Design a rear caliper's sliding body. Datum: the cylinder's axis, 106 mm from the wheel's, and the plane where two pin heads bear. The pins (M8 bolts) are 110 mm apart, 14 mm further out.

Ahead: outer pad's back at 73 mm, 28 mm of room behind; retracted piston's face at 25 mm. The piston, 37.94 x 48 mm with a rectangular seal, travels 30 mm. Disc radius 122.5 mm. The body slides between the carrier's horns, which stand 73 mm apart, and 88 mm apart from 11.5 mm outward of the axis.

Behind: a ramp disc bears on a floor at 42 mm with 12.4 kN, keyed by three 9.8 mm lugs on R13.5. Its 13.95 mm shaft leaves through a 14 x 2 O-ring and a 14 x 16 x 5 bush. Ahead of the disc a 38 x 1.5 circlip, its back at 24.7 mm, holds a spring cage against 0.4 kN. On a face at 48 mm, 22 mm either side: the cable bracket's M6 screw and, 5 mm further out, a 6 mm lever stop.

Hose bolt M12 x 1, 18 mm of thread; 10.5 mm ahead of it and 10 mm to its inward side, a 4 mm pin for the hose's end; bleeder M7 x 1, 48° from outward on the lever stop's side. 120 bar; 40,000 yearly.

The piston's 13.6 kN at 120 bar comes back through the fingers, so they are 21.5 mm thick at the root, within the 28 mm available, and taper to 6.5 mm. Between them a 42 mm gap lets boring tools reach the 38 mm cylinder.

I use A356 aluminium, gravity die cast with 2° of draft, and it must be heat treated to T6: I estimate up to 210 MPa at the edges of the finger roots, about its yield, so this needs a test. The barrel wall is 7 mm, for 40 MPa of hoop stress. A collar keeps 5 mm outside the seal groove, where it is about 59 MPa; an ejector mark leaves 4.5 mm there, for about 65 MPa.

A chamfer at the seal groove lets the seal flex and draw the piston back. Three 10 mm keyways take the ramp disc's lugs. The hose boss stands 41.5 mm from the axis, so that 18 mm of thread ends short of the bore; a 2.5 mm hole feeds through. A lip behind the bush takes the fluid's thrust on the O-ring.

CAD program (build123d, mm):

```python
"""Housing. The x axis is the cylinder's and points to the rear, z points to the wheel's centre; the pin heads bear at x = 14."""

from functools import cache
from math import acos, cos, degrees, radians, sin, tan
from build123d import *

DRAFT, STOCK = 2, 1.5
MOUTH, REAR, BOSS_END = -4, 62, 67
BARREL_R, COLLAR_R, COLLAR_END, BOSS_D, CHEEK_R, CHEEK_FROM = 26, 27, 9.5, 23, 7.5, 20
PIN_Y, PIN_Z = 55, -14
EAR_R, EAR_FRONT, EAR_BACK, EAR_HOLE, EAR_FACE_D, ARM_TOP = 9.5, 14, 27.5, 8.5, 22, -3
FINGER_FACE, FINGER_BACK, FINGER_TIP, FINGER_GAP = -59, -80.5, 17, 42
BRIDGE_HALF, BRIDGE_BOTTOM, WINDOW_Z = 41.5, -57, -49
WHEEL_Z, THROAT_R, ROOT_R, ROOT_CUT = 106, 132.5, 5, 2  # the fingers' root radius starts beyond the pads' ears
THROAT_FRONT, THROAT_BACK = FINGER_FACE + 2.5, MOUTH - 3
CHANNEL_W, CHANNEL_FLOOR, WINDOW_X, WINDOW = 50, -31, -30, (32, 17)
LUG_X, LUG_L, LUG_W, LUG_TOP, LUG_FOOT, LUG_ROOT = 41, 13, 10.5, 40.5, 26.5, 3
WEB_RIDGE = [(EAR_BACK + 1, 42, PIN_Z), (EAR_BACK + 4, 33, 0)]
MARK_AT, MARK_D = (19.5, 47), 8
BORE, STEP, CHAMBER, FLOOR, MOUTH_FACE_D = 38, 39.7, 33, 56, 56
BOOT_LIP_D = 42
BOOT_GROOVE, SEAL_GROOVE, CLIP_GROOVE = (45, -2.5, -0.5), (44, 1.7, 5.5), (40, STEP - 2.6, STEP - 1)  # diameter, from, to; circlip DIN 472
ROLLBACK, PRESS = 0.5, 0.03
KEYWAY_D, KEYWAY_R = 10, 13.5  # three keyways hold ramp disc and push rod against turning
BUSH_D, BUSH_L, BUSH_LIP_D, GLAND_D, GLAND_L, RECESS_D, RECESS_L = 16, 5, 14.25, 17, 2.6, 19, 2.2
BUSH_END = FLOOR + GLAND_L + BUSH_L  # a lip behind the bush takes the fluid's thrust on the O-ring
SCREW_AT = (-22, 0)
SCREW_D = 6
SCREW_DEPTH = 14
PEG_AT = (22, -5)
PEG_D = 6
PEG_DEPTH = 9.5
PEG_BOSS_R = 9.5
PORT_X, PORT_ANGLE, PORT_FACE, PORT_FACE_D, PORT_R = 37, 55, 41.5, 32, 10  # the boss is high enough for 1.5 d of thread
PORT_D, PORT_TAP, PORT_DEPTH, FEED_D, FEED_DEPTH, FEED_OFFSET = 12, 18, 19.5, 2.5, 26, 3.8
PAD_FACE, PAD_R, HOSE_PIN_X, HOSE_PIN_UP = 32, 5.5, 26.5, 10
HOSE_PIN_D = 4
HOSE_PIN_DEPTH = 10
BLEED_X, BLEED_ANGLE, BLEED_LEAN, BLEED_FACE, BLEED_FACE_D, BLEED_BOSS_R = STEP - 2.5, 48, 15, 17, 18, 7
BLEED_D, BLEED_TAP, BLEED_SEAT, BLEED_DRILL, BLEED_HOLE, BLEED_DEPTH, SEAT_ANGLE = 7, 9.5, 11.5, 6, 2.5, 19, 118


def axial(x, y=0, z=0, angle=0, way=1):
    """A plane across the cylinder's axis that looks to the rear (1) or to the disc (-1)."""
    return Plane((x, y, z), x_dir=(0, sin(radians(angle)), -cos(radians(angle))), z_dir=(way, 0, 0))


def lean(height):
    return height * tan(radians(DRAFT))


def both_sides(half):
    return [*half, *((-y, *rest) for y, *rest in reversed(half))]


PORT = Plane((PORT_X, 0, 0), x_dir=(1, 0, 0), z_dir=Vector(0, 0, 1).rotate(Axis.X, PORT_ANGLE)).offset(PORT_FACE)
PAD = Plane(PORT.location * Pos(HOSE_PIN_X - PORT_X, HOSE_PIN_UP, PAD_FACE - PORT_FACE))
BLEED = Plane(axial(BLEED_X, angle=BLEED_ANGLE).location * Pos(BORE / 2, 0, 0) * Rot(Y=90 - BLEED_LEAN)).offset(BLEED_FACE)
KEYWAYS = [tuple(Vector(0, 0, KEYWAY_R).rotate(Axis.X, a))[1:] for a in (0, 120, 240)]
SIDES = (-PIN_Y, PIN_Y)
WHEEL = Axis((0, 0, WHEEL_Z), (1, 0, 0))


def blended(corners):
    """An outline from its corners (u, v) or (u, v, radius)."""
    with BuildSketch() as outline:
        Polygon(*(corner[:2] for corner in corners), align=None)
        for u, v, radius in (corner for corner in corners if len(corner) == 3):
            fillet(outline.vertices().sort_by_distance((u, v, 0))[0], radius)
    return outline.sketch


def turned(profile, blend=0):
    """A body of revolution about z from its corners (radius, z) or (radius, z, blend); one blend may serve for all."""
    with BuildPart() as body:
        with BuildSketch(Plane.XZ):
            add(blended([(*corner, blend) if blend and corner[0] else corner for corner in profile]))
        revolve(axis=Axis.Z)
    return body.part


def ring(d, start, end, bore=0):
    return turned([(bore / 2, start), (d / 2, start), (d / 2, end), (bore / 2, end)])


def pad_outline(plane, r, drop, corner=1.5):
    """Round above its centre, square below."""
    with BuildSketch(plane) as outline:
        Circle(r)
        Rectangle(2 * r, drop, align=(Align.CENTER, Align.MAX))
        split(bisect_by=Plane.XZ.offset(drop), keep=Keep.BOTTOM)
        fillet(outline.vertices().group_by(Axis.Y)[0], corner)
    return outline.sketch


def layered(rows, ruled=True):
    """A loft through rounded rectangles (z, x from, x to, half width, corner radius)."""
    with BuildPart() as body:
        for z, x0, x1, half, corner in rows:
            with BuildSketch(Plane.XY.offset(z)), Locations(((x0 + x1) / 2, 0)):
                RectangleRounded(x1 - x0, 2 * half, corner)
        loft(ruled=ruled)
    return body.part


def gap_outline():
    return blended(both_sides([(FINGER_GAP / 2 - lean(FINGER_GAP / 2), -FINGER_GAP / 2, 19), (FINGER_GAP / 2 + lean(30), 30)]))


def bridge():
    """The bridge and its two fingers; boring tools and piston pass between them."""
    with BuildPart() as body:
        add(layered([(BRIDGE_BOTTOM, -56, 3, 28, 7), (-54, -66, 9, 33, 9), (-47, -73, 15, 37.5, 10), (-35, -78.5, 22, BRIDGE_HALF - 1, 10),
                     (PIN_Z, FINGER_BACK, 26, BRIDGE_HALF, 10)]))
        add(layered([(PIN_Z, FINGER_BACK, -46, BRIDGE_HALF, 10), (-12, -79.5, -50, 35.5, 5), (FINGER_TIP, -65.5, -50, 28.5, 3)]))
        with BuildSketch(Plane.YZ.offset(-45)):
            add(gap_outline())
        extrude(amount=-45, mode=Mode.SUBTRACT)
        fillet([e for e in body.edges(Select.NEW) if e.center().X < FINGER_FACE - 3 and e.center().Z < FINGER_TIP - 1], 2)
        fillet(body.edges().group_by(Axis.Z)[-1], 1)
        flare = [(z, WINDOW_X - WINDOW[0] / 2 - dx, WINDOW_X + WINDOW[0] / 2 + dx, WINDOW[1] / 2 + dy, 5) for z, dx, dy in ((BRIDGE_BOTTOM, 2, 8), (WINDOW_Z, 0.5, 0.5))]
        add(layered(flare), mode=Mode.SUBTRACT)
    return body.part


def pad_blend():
    """The hose pin's pad runs into the cylinder with a broad radius."""
    with BuildPart() as body:
        add(axial(0) * ring(2 * BARREL_R - 0.2, COLLAR_END, LUG_X))
        add(PAD * ring(2 * PAD_R - 0.4, -16, -0.5))
        fillet(body.edges(Select.NEW), 5)
    return body.part


def peg_boss():
    """Round below the stop peg and drafted up to the parting; its front runs into the bleed screw's boss."""
    y, z = PEG_AT
    with BuildPart() as boss:
        with BuildSketch(Plane.YZ.offset(BLEED_X)):
            add(blended([(y - PEG_BOSS_R, 0), (y + PEG_BOSS_R + lean(-z), 0), (y + PEG_BOSS_R - lean(PEG_BOSS_R), z - PEG_BOSS_R, PEG_BOSS_R),
                         (y - PEG_BOSS_R, z - PEG_BOSS_R)]))
        extrude(amount=REAR + STOCK - BLEED_X)
        draft(boss.faces().sort_by(Axis.X)[-1], Plane.XY, -DRAFT)
    return boss.part


def barrel():
    """The cylinder with its collar and bosses; two cheeks take the bracket screw and the stop peg."""
    cheek = -SCREW_AT[0]
    slope = acos((BARREL_R - CHEEK_R) / cheek)
    flank = [(BARREL_R * cos(slope), BARREL_R * sin(slope)), (cheek + CHEEK_R * cos(slope), CHEEK_R * sin(slope))]
    with BuildPart() as body:
        with BuildSketch(Plane.YZ.offset(CHEEK_FROM)):
            with BuildLine():
                Line(*flank)
                mirror(about=Plane.XZ)
                ThreePointArc(flank[1], (cheek + CHEEK_R, 0), (flank[1][0], -flank[1][1]))
                mirror(about=Plane.YZ)
                for start in (0, 180):
                    CenterArc((0, 0), BARREL_R, start + degrees(slope), 180 - 2 * degrees(slope))
            make_face()
        extrude(amount=REAR + STOCK - CHEEK_FROM)
        fillet(body.edges().group_by(Axis.X)[-1], 5.5)
        # clamping lug, port and hose pin pad, each blended into the cylinder
        lug = layered([(22, LUG_X - 8.5, LUG_X + 8.5, LUG_W / 2 + lean(LUG_TOP - 22), 2), (LUG_TOP, LUG_X - 8, LUG_X + 8, LUG_W / 2, 1.5)])
        for boss, blend in ((lug, 3), (PORT * ring(2 * PORT_R - 0.6, BARREL_R / 2 - PORT_FACE, -0.5), 3)):
            add(boss)
            fillet(body.edges(Select.NEW), blend)
        fillet(body.edges().group_by(Axis.Z)[-1], 1)
        add(axial(0) * turned([(0, MOUTH - 4), (COLLAR_R, MOUTH - 4), (COLLAR_R, COLLAR_END), (BARREL_R, COLLAR_END + 2.5), (BARREL_R, CHEEK_FROM), (0, CHEEK_FROM)]))
        add(axial(0) * turned([(0, REAR), (BOSS_D, REAR), (BOSS_D - 0.2, REAR + STOCK + 0.1), (BOSS_D / 2 + 2, REAR + STOCK + 1, 2), (BOSS_D / 2 + 1, BOSS_END + 1),
                               (0, BOSS_END + STOCK)]))
        loft([pad_outline(PORT.offset(1), PORT_R, PORT_R - 1), pad_outline(Plane((PORT_X, -3, 0)), PORT_R + 1.5, 29.5),
              pad_outline(Plane((PORT_X, -3, -18)), PORT_R, 14)], ruled=True)
        loft([pad_outline(PAD, PAD_R, PAD_R + 1), pad_outline(Plane((HOSE_PIN_X - 4, 8, ARM_TOP - 1)), PAD_R + 2.5, 42)])
        add(pad_blend())
        for plane, radius in ((BLEED.offset(1), BLEED_BOSS_R), (Plane((PORT_X + 2, 18.8, 0), z_dir=(0, 0, -1)), 14)):
            with BuildSketch(plane):
                Circle(radius)
        loft()
        add(BLEED * ring(2 * BLEED_BOSS_R - 0.6, -14, 0.5))
        add(peg_boss())
    return body.part


def arms():
    """The two arms and their round ears, drafted up and down from the pins' plane."""
    def row(z, half, edge=0):
        inset = lean(abs(z - PIN_Z)) + edge
        return z, EAR_FRONT - STOCK + inset, EAR_BACK + 1 - inset, half, 2

    def quarter(height):
        return [row(PIN_Z + height * sin(radians(a)), PIN_Y + EAR_R * cos(radians(a)) - lean(a / 6)) for a in (0, 20, 40, 60)]

    with BuildPart() as body:
        top, under = quarter(EAR_R + 1), quarter(-EAR_R)
        add(layered(top, ruled=False))
        add(layered(under, ruled=False))
        add(layered([top[-1], row(ARM_TOP - 0.6, PIN_Y + 1, 0.3), row(ARM_TOP, PIN_Y - 3, 1.2)]))
        add(layered([under[-1], row(PIN_Z - EAR_R, PIN_Y + 1, 0.3), row(-27, 26, 1.2)]))
    return body.part


def throat_section(low):
    return blended([(THROAT_FRONT, low), (THROAT_BACK, low, ROOT_R), (THROAT_BACK + lean(60), low + 60), (THROAT_FRONT - lean(60), low + 60)])


@cache
def throat():
    """The room for disc and pads: an arc about the wheel's centre, a channel and a window."""
    with BuildPart() as room:
        with BuildSketch(Plane.XZ):
            add(throat_section(WHEEL_Z - THROAT_R))
        revolve(axis=WHEEL)
        for x0, half, z in ((THROAT_FRONT + 1, CHANNEL_W / 2, CHANNEL_FLOOR), (-44, CHANNEL_W / 2 - 2, CHANNEL_FLOOR - 2)):
            add(layered([(z, x0 + 1, THROAT_BACK - 2, half - 1, 3), (z + 2, x0, THROAT_BACK - 1, half, 4),
                         (PIN_Z, x0 - 0.5, THROAT_BACK - 0.5, half + 0.5, 4.5)]))
            fillet(room.edges().group_by(Axis.Z)[0], 2)
        with BuildSketch(Plane.XY.offset(WINDOW_Z)), Locations((WINDOW_X, 0)):
            RectangleRounded(*WINDOW, 5)
        extrude(amount=25, taper=-DRAFT)
    return room.part


@cache
def housing_casting():
    with BuildPart() as body:
        add(bridge())
        # the keel and the flanks that carry the bridge into the cylinder
        add(layered([(-45, 0, 13, 16, 5), (-37, 0, 26, 20, 7), (-24, 0, 37, 23, 9), (-4, 0, 41, 25, 9)]))
        add(layered([(ARM_TOP - 0.5, -3, 26, 31, 12), (-1.5, -3, 26, 28, 9), (2, -3, 26, 26.4, 6), (7, -3, 26, 24.5, 4)], ruled=False))
        add(barrel())
        add(arms())
        # gussets from the arms to the bridge, and webs behind them that carry the parting line up to the axis
        gusset = [(-9, BRIDGE_HALF, PIN_Z), (15, BRIDGE_HALF, PIN_Z), (15, BRIDGE_HALF - 0.5, ARM_TOP - 1.5), (0, 30, ARM_TOP - 1.5),
                  (15, 35.5, ARM_TOP), (0, 28, ARM_TOP), (-7, 22, ARM_TOP)]
        web = [*WEB_RIDGE, (24, 28, -24), (CHEEK_FROM - 2, 30, ARM_TOP + 1), *((EAR_BACK - 0.5, y, z) for _, y, z in WEB_RIDGE)]
        for corners in (gusset, web):
            ConvexPolyhedron([(x, side * y, z) for x, y, z in corners for side in (-1, 1)])
        add(throat(), mode=Mode.SUBTRACT)
        with Locations(*((MARK_AT[0], side * MARK_AT[1], ARM_TOP) for side in (-1, 1)), ((MOUTH + COLLAR_END) / 2, 0, COLLAR_R - 0.2),
                       (MARK_AT[0], 0, BARREL_R - 0.2)):
            Cylinder(MARK_D / 2, 0.6, mode=Mode.SUBTRACT)  # ejector marks
    return body.part


def cylinder_bore():
    """From the mouth to the dust seal's recess; the seal flexes into a chamfer and draws the piston back."""
    with BuildPart() as bore:
        for cut in ((MOUTH_FACE_D, MOUTH - 5, MOUTH), (BOOT_LIP_D, MOUTH, BOOT_GROOVE[2]), BOOT_GROOVE, SEAL_GROOVE, (BORE, MOUTH, STEP), CLIP_GROOVE,
                    (CHAMBER, STEP, FLOOR), (GLAND_D, FLOOR, FLOOR + GLAND_L), (BUSH_D, FLOOR, BUSH_END), (BUSH_LIP_D, FLOOR, BOSS_END),
                    (RECESS_D, BOSS_END - RECESS_L, BOSS_END)):
            add(ring(*cut))
        add(Pos(Z=SEAL_GROOVE[1]) * turned([(BORE / 2 - 1, 0), (BORE / 2 - 1, -1 - ROLLBACK), (BORE / 2 + ROLLBACK, 0)]))
    return bore.part


with BuildPart() as housing:
    add(housing_casting())
    # finger faces with their root radius
    with BuildSketch(Plane.XZ), Locations((FINGER_FACE + ROOT_R, WHEEL_Z - THROAT_R - ROOT_CUT + 30)):
        SlotOverall(60, 2 * ROOT_R, rotation=90)
    revolve(axis=WHEEL, mode=Mode.SUBTRACT)
    # flanks of the clamping lug
    with BuildSketch(Plane.XZ), Locations(*((LUG_X + side * (LUG_L / 2 + 5), LUG_FOOT + 10) for side in (-1, 1))):
        RectangleRounded(10, 20, LUG_ROOT)
    extrude(amount=10, both=True, mode=Mode.SUBTRACT)
    # rear face, shaft boss, port face, bleed face and ears
    faces = [axial(0) * ring(70, REAR, BOSS_END, BOSS_D), axial(BOSS_END) * ring(70, 0, 3), PORT * ring(PORT_FACE_D, 0, 3), BLEED * ring(BLEED_FACE_D, 0, 3)]
    ear = [(EAR_FACE_D, EAR_FRONT - 3, EAR_FRONT), (EAR_HOLE, EAR_FRONT, EAR_BACK), (EAR_FACE_D, EAR_BACK, EAR_BACK + 3)]
    add(faces + [axial(0, y, PIN_Z) * ring(*cut) for y in SIDES for cut in ear], mode=Mode.SUBTRACT)
    add(axial(0) * cylinder_bore(), mode=Mode.SUBTRACT)
    holes = [(PORT, PORT_D, PORT_TAP), (PORT, PORT_D - 1, PORT_DEPTH), (Plane(PORT.location * Pos(FEED_OFFSET)), FEED_D, FEED_DEPTH),
             (PAD, HOSE_PIN_D - PRESS, HOSE_PIN_DEPTH + 0.5),
             (BLEED, BLEED_D, BLEED_TAP), (BLEED, BLEED_HOLE, BLEED_DEPTH), (axial(REAR, *PEG_AT), PEG_D - PRESS, PEG_DEPTH + 0.5),
             (axial(REAR, *SCREW_AT), SCREW_D, SCREW_DEPTH), (axial(REAR, *SCREW_AT), SCREW_D - 1, SCREW_DEPTH + 2),
             *((axial(STEP, *place, way=-1), KEYWAY_D, FLOOR - STEP) for place in KEYWAYS)]
    add([plane * ring(d, -depth, 0.5) for plane, d, depth in holes], mode=Mode.SUBTRACT)
    point = BLEED_DRILL / 2 / tan(radians(SEAT_ANGLE / 2))
    add(BLEED * turned([(0, 0), (0, -BLEED_SEAT - point), (BLEED_DRILL / 2, -BLEED_SEAT), (BLEED_DRILL / 2, 0)]), mode=Mode.SUBTRACT)

result = housing.part
```
